- Rear half of a hand-posed arm on a toy robot. Coordinates: x outward from the robot's middle, z up from the floor; the front half meets it in the plane y = 0.
- Shoulder axis along x at z 159. The torso's split bore is 14.25 mm, its wall running from x 31.55 to about 35.5. The arm must not pull out of it.
- A rubber ring, 11.5 mm inside with a 1.5 mm cord, works between arm and bore to hold the pose.
- The front half has three 5 mm bosses for 2.3 mm tapping screws, ending 1 mm past the joint plane, at (x, z) = (50, 166), (65, 107) and (84, 79).
- Its edge to match: shoulder armour x 36 to 74.5, z 134 to 177; upper arm about 18 mm wide; fingertip at z 56.
- Load: 10 N at the fingertip, 1.03 N·m at the shoulder.
- Drops from 850 mm. 200,000 a year.

A sculpted, hollow half shell with a bearing at one end suits injection moulding. ABS takes knocks and a glossy finish. Walls are 1.5 mm and drafted from the joint plane.

The shoulder end is half of a 14 mm peg. Behind the torso wall it widens to a 16.4 mm flange, which laps the bore by about 1.1 mm all round and keeps the arm in. A groove of 11.8 mm diameter leaves the ring 1.2 mm of room, so its 1.5 mm cord is squeezed and rubs.

The fingertip load twists the arm where it is weakest: behind the peg and in the narrow upper arm. The wall behind the peg is therefore 3.4 mm thick, and eight slanting ribs brace the open shell. They are 0.7 mm thick at the free edge, with 0.5° of draft a side, which keeps their roots within 1 mm, two thirds of the wall. Ribs of 1.15 mm with 0.75° of draft would reach between 1.4 and 1.6 mm at the root, about as thick as the wall they stand on, and sink marks would show on the glossy outside. A thin rib has almost 40% less mean thickness than a thick one, and as much less hold against the twist, so eight thin ribs brace the shell about as well as five thick ones.

Three wells take the screw heads from behind, out of sight from the front. Each has a 1 mm deep socket for the front half's boss, so the bosses also align the halves.

The model, in CadQuery:

```python
"""Left arm back."""

import math
import cadquery as cq

WALL = 1.5
DRAFT = 1.5
CLEAR_D = 2.6
BOSS_D = 5
WELL_D = 4.9
WELL_WALL, WELL_FLOOR, SPIGOT = 1.2, 1.4, 1  # each boss enters its well's socket by SPIGOT
NECK_Z = 165.2
SHOULDER_X, SHOULDER_Z = 35.8, 159
PEG_D = 14
PEG_BORE = 5.6
PEG_LENGTH = 4.5
FLANGE_D, FLANGE_T = 16.4, 2.6
LUG_R = 10.8
GROOVE_D, GROOVE_W, GROOVE_AT = 11.8, 2, 2.3
WRIST, ARM_TILT = (75, 86), 14  # the forearm's rows run up from the wrist, leaning in by ARM_TILT
PAULDRON = [(SHOULDER_X, 134.3, 171.5, 15.5, 0.72), (45, 133.5, 175.5, 17.5, 0.7), (55, 135, 177, 18, 0.68), (63, 139, 175, 16.5, 0.66),
            (69, 143, 168, 13, 0.62), (73, 146, 160, 8.5, 0.6), (74.5, 148, 155, 4.5, 0.6)]
ARCH = [(45.5, 128), (47.8, 141), (52, 152), (58.5, 156.7), (63, 152.5), (70.5, 149.5), (80, 149.5), (80, 128)]
STRIPE = [(37, 160.6), (47.5, 160.8), (49, 159.3), (59.5, 163.3), (69.5, 178), (62.5, 181), (54, 167), (47, 163.9), (37, 163.7)]
PAULDRON_PANEL = [(37, 158.6), (46, 158.6), (46.8, 156), (42, 148.5), (37, 146.5)]
PAULDRON_RIM = [(59, 159.5), (66, 157.8), (77, 154), (77, 148), (59, 148)]
ARM = [(5, -20, 18, 16, 0.66), (20, -20.6, 16.5, 16.3, 0.66), (31, -18.4, 12.5, 14.5, 0.64), (38, -16.2, 9, 12.5, 0.62),
       (45, -13.5, 7.3, 11, 0.6), (53, -12, 6, 10.5, 0.6), (63, -14, 6.7, 11.3, 0.6), (78, -12, 8, 11.5, 0.6)]
CUFF = [(0, -18.3, 19.8, 16.3, 0.68), (9.5, -21.6, 21.9, 18.3, 0.68)]
FIN = [(5, 2, 20.3, 13.6, 0.68), (19, 3, 20.2, 13, 0.7), (26, 5, 19.6, 11.8, 0.72), (30, 6, 17.5, 10, 0.72)]
ELBOW_SPUR = [(4, 38), (8, 28.5), (17, 28.5), (7.7, 54), (4.7, 52)]
FIST = [(-30.5, -3, 3, 5, 0.6), (-28.5, -7, 7.5, 8.5, 0.62), (-22, -12.3, 14, 11.5, 0.66), (-15.5, -15, 17, 13, 0.7),
        (-8, -17.2, 17.7, 13.5, 0.72), (5, -15.2, 16.9, 13, 0.72)]
CLAW_GAP = [(-3.8, -9), (-0.7, -9), (0.3, -15.5), (-3.8, -22.5), (-4.6, -27), (-2, -36), (-24, -30), (-20, -19), (-10.5, -21.8), (-6.5, -20.6), (-4.6, -16.3)]
KNUCKLE_PLATE = [(13.5, -10.5), (21, -11.5), (21, -5.5), (13.5, -6.3)]
FINGER_LINES = [[(-20, -13.3), (-3, -13.3), (-3, -12.5), (-20, -12.5)], [(-2, -17), (17, -23), (17, -22.1), (-2, -16.1)]]
ARM_SCREWS = [(50, 166), (65, 107), (84, 79)]
ARM_PAD = (39.2, 147)  # x and lowest z of the thick wall behind the peg
RIB_T, RIB_DRAFT = 0.7, 0.5  # at the free edge; the roots stay within two thirds of WALL, against sink marks
ARM_RIBS = [((37, 165), (67, 145.3)), ((67, 147), (48, 129)), ((48, 132), (80, 117.2)), ((37, 153), (69, 134.4)), ((69, 136), (50, 116)),
            ((37, 159), (68, 139.9)), ((68, 141.5), (49, 122.5)), ((49, 125.5), (91, 106))]


def tan(degrees):
    return math.tan(math.radians(degrees))


def oblong(a0, a1, b0, b1):
    return [(a0, b0), (a1, b0), (a1, b1), (a0, b1)]


def band(start, end, width):
    """A straight strip between two points."""
    return turned(oblong(0, math.dist(start, end), -width / 2, width / 2), math.degrees(math.atan2(end[1] - start[1], end[0] - start[0])), start)


def turned(points, degrees, about=(0, 0)):
    c, s = math.cos(math.radians(degrees)), math.sin(math.radians(degrees))
    return [(about[0] + a * c - b * s, about[1] + a * s + b * c) for a, b in points]


def through(rows):
    """The sizes at any b, on curves that pass through the rows and never overshoot them."""
    marks = [row[0] for row in rows]
    rates = [[(v - u) / (q[0] - p[0]) for u, v in zip(p[1:], q[1:])] for p, q in zip(rows, rows[1:])]
    slopes = [rates[0], *([2 * u * v / (u + v) if u * v > 0 else 0 for u, v in zip(p, q)] for p, q in zip(rates, rates[1:])), rates[-1]]

    def sizes(b):
        k = min(max(sum(mark <= b for mark in marks) - 1, 0), len(rows) - 2)
        h = marks[k + 1] - marks[k]
        t = (b - marks[k]) / h
        return [(1 + 2 * t) * (1 - t) ** 2 * u + t * (1 - t) ** 2 * h * p + t * t * (3 - 2 * t) * v + t * t * (t - 1) * h * q
                for u, v, p, q in zip(rows[k][1:], rows[k + 1][1:], slopes[k], slopes[k + 1])]

    return sizes


def inset(rows, wall):
    """Rows at even steps along the outline, moved inward by wall (outward if it is negative)."""
    sizes, first, last = through(rows), rows[0][0], rows[-1][0]
    pick = min if wall > 0 else max

    def row(b):
        ring = [(sizes(b + wall * math.sin(t)), wall * math.cos(t)) for t in (k * math.pi / 40 for k in range(-20, 21))
                if first - 1e-6 <= b + wall * math.sin(t) <= last + 1e-6]
        return (b, -pick(-s[0] - w for s, w in ring), pick(s[1] - w for s, w in ring), max(pick(s[2] - w for s, w in ring), 0.6),
                sizes(min(max(b, first), last))[3])

    fine = [row(first + wall + (last - first - 2 * wall) * k / 200) for k in range(201)]
    run = [0]
    for p, q in zip(fine, fine[1:]):
        run.append(run[-1] + math.hypot(q[0] - p[0], max(abs(v - u) for u, v in zip(p[1:4], q[1:4]))))
    count = 2 if len(rows) == 2 else min(max(round(run[-1] / 4.5), 3 * len(rows) // 2), 26)
    even = through([(s, r[0]) for s, r in zip(run, fine)])
    return [row(even(run[-1] * k / (count - 1))[0]) for k in range(count)]


class Half:
    """One side of a parting plane: a and b run in the plane, and the height d along the mould's pull."""

    def __init__(self, plane, side=1):
        self.plane, self.side = plane, side
        self.pull = plane.zDir * side

    def at(self, a, b, d=0.0):
        return self.plane.toWorldCoords((a, b, self.side * d))

    def skin(self, rows, wall=0.0):
        """A smooth, drafted body through the rows; with wall, the room inside it. It starts a little under the parting."""
        under = 1 + max(row[3] for row in rows) / 50 + wall / 5
        rows, wires = inset(rows, wall), []
        for k, (b, a0, a1, high, full) in enumerate(rows):
            before, after = rows[max(k - 1, 0)], rows[min(k + 1, len(rows) - 1)]
            lean = tan(DRAFT) * min(math.hypot(1, max(abs(after[i] - before[i]) for i in (1, 2)) / (after[0] - before[0])), 3)
            tilt = tan(DRAFT) * (1 - 2 * (b - rows[0][0]) / (rows[-1][0] - rows[0][0]))
            mid, half = (a0 + a1) / 2, (a1 - a0) / 2
            knee = full * (high + under) - under
            poles = [(half + lean * under, -under), (half - lean * knee, knee), (full * (half - lean * high), high), (0, high)]
            right, left = ([self.at(mid + s * a, b + tilt * d, d) for a, d in poles] for s in (1, -1))
            wires.append(cq.Wire.assembleEdges([cq.Edge.makeBezier(right), cq.Edge.makeBezier(left[::-1]), cq.Edge.makeLine(left[0], right[0])]))
        return cq.Solid.makeLoft(wires)

    def wire(self, outline, d, grow=0.0, r=0.0):
        """The outline at height d, grown all round, with corners of radius r."""
        points = [cq.Vector(a, b) for a, b in outline]
        if sum(p.cross(q).z for p, q in zip(points, points[1:] + points[:1])) < 0:
            points.reverse()
        corners = []
        for before, p, after in zip(points[-1:] + points, points, points[1:] + points[:1]):
            u, v = (p - before).normalized(), (after - p).normalized()
            bend = math.atan2(u.cross(v).z, u.dot(v))
            out = cq.Vector(u.y + v.y, -u.x - v.x).normalized()
            tip, slope = p + out * (grow / math.cos(bend / 2)), abs(math.tan(bend / 2))
            if not r or abs(bend) < 0.05:
                corners.append([tip])
                continue
            way = math.copysign(1, bend)
            radius = max(min(r, 0.45 * min((p - before).Length, (after - p).Length) / slope) + way * grow, 0.2)
            corners.append([tip - u * (radius * slope), tip - out * (way * radius * (1 / math.cos(bend / 2) - 1)), tip + v * (radius * slope)])
        corners, edges = [[self.at(p.x, p.y, d) for p in corner] for corner in corners], []
        for corner, following in zip(corners, corners[1:] + corners[:1]):
            edges += [cq.Edge.makeThreePointArc(*corner)] if len(corner) > 1 else []
            edges.append(cq.Edge.makeLine(corner[-1], following[0]))
        return cq.Wire.assembleEdges(edges)

    def loft(self, levels, r=0.0):
        """A body through (outline, height, growth) levels."""
        return cq.Solid.makeLoft([self.wire(*level, r) for level in levels], True)

    def prism(self, outline, d0=-3, d1=40, grow=0.0, r=0.0, draft=DRAFT, true_at=0.0):
        """An outline drawn out along the pull. It narrows with the height, or widens if the draft is negative."""
        return self.loft([(outline, d, grow - (d - true_at) * tan(draft)) for d in (d0, d1)], r)

    def rib(self, outline, top, root=40, r=0.0):
        """A rib or pad inside a shell, true at its free edge."""
        return self.prism(outline, top, root, r=r, draft=-0.75, true_at=top)

    def lying(self, profile, plane):
        """A turned shape whose axis, the plane's normal, lies in the parting."""
        return revolved(profile, cq.Plane(plane.origin, -self.pull, plane.zDir))


BACK = Half(cq.Plane.named("XZ"), -1)
FOREARM_BACK = Half(cq.Plane((WRIST[0], 0, WRIST[1]), (1, 0, tan(ARM_TILT)), (0, -1, 0)), -1)
PAULDRON_BACK = Half(cq.Plane((0, 0, 0), (0, 0, 1), (0, 1, 0)))


def raised(body, prisms):
    """The parts of a slightly larger skin that stand as plates."""
    return cq.Workplane().add([solid for prism in prisms for solid in body.intersect(prism).clean().Solids()])


def sunk(body, prisms):
    """What lines and fields cut away, down to a slightly smaller skin."""
    return cq.Workplane().add([solid for prism in prisms for solid in prism.cut(body).clean().Solids()])


def revolved(profile, plane):
    """A turned shape from (radius, height) points about the plane's normal."""
    section = cq.Plane(plane.origin, plane.xDir, plane.xDir.cross(plane.zDir))
    return cq.Workplane(section).polyline(profile).close().revolve(360, (0, 0, 0), (0, 1, 0))


def wells(half, places, start=0.0):
    """The tubes in which the screws' heads sink."""
    r, length = WELL_D / 2 + WELL_WALL, 40 - start
    return [cq.Solid.makeCone(r, r + length * tan(0.75), length, half.at(a, b, start), half.pull) for a, b in places]


def well_holes(half, places, meet=SPIGOT):
    """For each screw: the socket for the boss, the hole for the shank and the well for the head."""
    seat = meet + WELL_FLOOR
    profile = [(0, meet - SPIGOT - 0.5), (BOSS_D / 2 + 0.3, meet - SPIGOT - 0.5), (BOSS_D / 2 + 0.05, meet), (CLEAR_D / 2, meet),
               (CLEAR_D / 2, seat), (WELL_D / 2, seat), (WELL_D / 2 + 40 * tan(0.75), seat + 40), (0, seat + 40)]
    return cq.Workplane().add([revolved(profile, cq.Plane(half.at(a, b), None, half.pull)).val() for a, b in places])


SHOULDER = cq.Plane((SHOULDER_X, 0, SHOULDER_Z), (0, 0, 1), (-1, 0, 0))


def peg(half, plane):
    """The shoulder's flanged peg, with the groove for its friction ring."""
    r, groove, end = PEG_D / 2, GROOVE_D / 2, PEG_LENGTH + FLANGE_T
    stub = half.lying([(0, -1), (r, -1), (r, GROOVE_AT - GROOVE_W / 2), (groove, GROOVE_AT - GROOVE_W / 2 + 0.05),
                       (groove, GROOVE_AT + GROOVE_W / 2 - 0.05), (r, GROOVE_AT + GROOVE_W / 2), (r, PEG_LENGTH),
                       (LUG_R, PEG_LENGTH + 0.12), (LUG_R, end - 0.16), (1.5, end), (0, end)], plane)
    trim = cq.Workplane(plane).workplane(offset=PEG_LENGTH - 0.5).circle(LUG_R + 1).circle(FLANGE_D / 2).extrude(FLANGE_T + 1)
    return stub.cut(trim)


def peg_bore(half, plane):
    """Cores the peg out."""
    return half.lying([(0, -4.5), (PEG_BORE / 2, -4), (PEG_BORE / 2, PEG_LENGTH + FLANGE_T + 0.3), (0, PEG_LENGTH + FLANGE_T + 0.6)], plane)


def arch(half, wall=0.0):
    """The opening under the pauldron, from which the upper arm comes."""
    return half.prism(ARCH, grow=wall, r=2, draft=-DRAFT)


def arm_bodies(wall):
    """Pauldron, arm, fin, cuff and fist as one body; with wall, the room inside."""
    limb = FOREARM_BACK
    claw_gap = limb.loft([(CLAW_GAP, -3, wall - 0.1), (CLAW_GAP, 7, wall + 0.3), (CLAW_GAP, 11, wall + 1), (CLAW_GAP, 15, wall + 3.2)], r=2)
    return (
        cq.Workplane(obj=PAULDRON_BACK.skin(PAULDRON, wall))
        .cut(arch(BACK, wall))
        .union(limb.skin(ARM, wall))
        .union(limb.skin(FIN, wall))
        .union(limb.skin(CUFF, wall))
        .union(cq.Workplane(obj=limb.skin(FIST, wall)).cut(claw_gap))
    )


def arm_shell(inserts):
    half, limb = BACK, FOREARM_BACK
    # a thick wall behind the peg, and crossed ribs that keep the open half of the upper arm from twisting
    ribs = [half.prism(band(*rib, RIB_T), 0.3, 22, draft=-RIB_DRAFT, true_at=0.3) for rib in ARM_RIBS]
    bracing = (
        cq.Workplane(obj=half.rib(oblong(SHOULDER_X, ARM_PAD[0], ARM_PAD[1], NECK_Z + 15), -3, 24))
        .union(cq.Workplane().add(ribs))
    )
    room = arm_bodies(WALL).cut(cq.Workplane().add([*inserts, *bracing.solids().vals()]))
    rim = half.prism(PAULDRON_RIM, -2.8, 25, true_at=15).cut(arch(half, 0.5)).clean()
    return (
        arm_bodies(0)
        .union(raised(PAULDRON_BACK.skin(PAULDRON, -1), [half.prism(STRIPE, d1=25, true_at=15)]))
        .union(raised(PAULDRON_BACK.skin(PAULDRON, -0.6), [half.prism(PAULDRON_PANEL, d1=25, r=1, true_at=15), rim]))
        .union(raised(limb.skin(ARM, -1.3), [limb.prism(ELBOW_SPUR, -2.6, 20, r=1, true_at=10)]))
        .union(raised(limb.skin(FIST, -0.7), [limb.prism(KNUCKLE_PLATE, d1=20, true_at=8)]))
        .cut(sunk(limb.skin(FIST, 0.35), [limb.prism(line, -2.5, 16, draft=-0.75) for line in FINGER_LINES]))
        .union(peg(half, SHOULDER))
        .cut(cq.Workplane("XZ").rect(600, 600).extrude(60))
        .cut(room)
        .cut(peg_bore(half, SHOULDER))
    )


def make_left_arm_back():
    return arm_shell(wells(BACK, ARM_SCREWS, -3)).cut(well_holes(BACK, ARM_SCREWS))


result = make_left_arm_back()
```
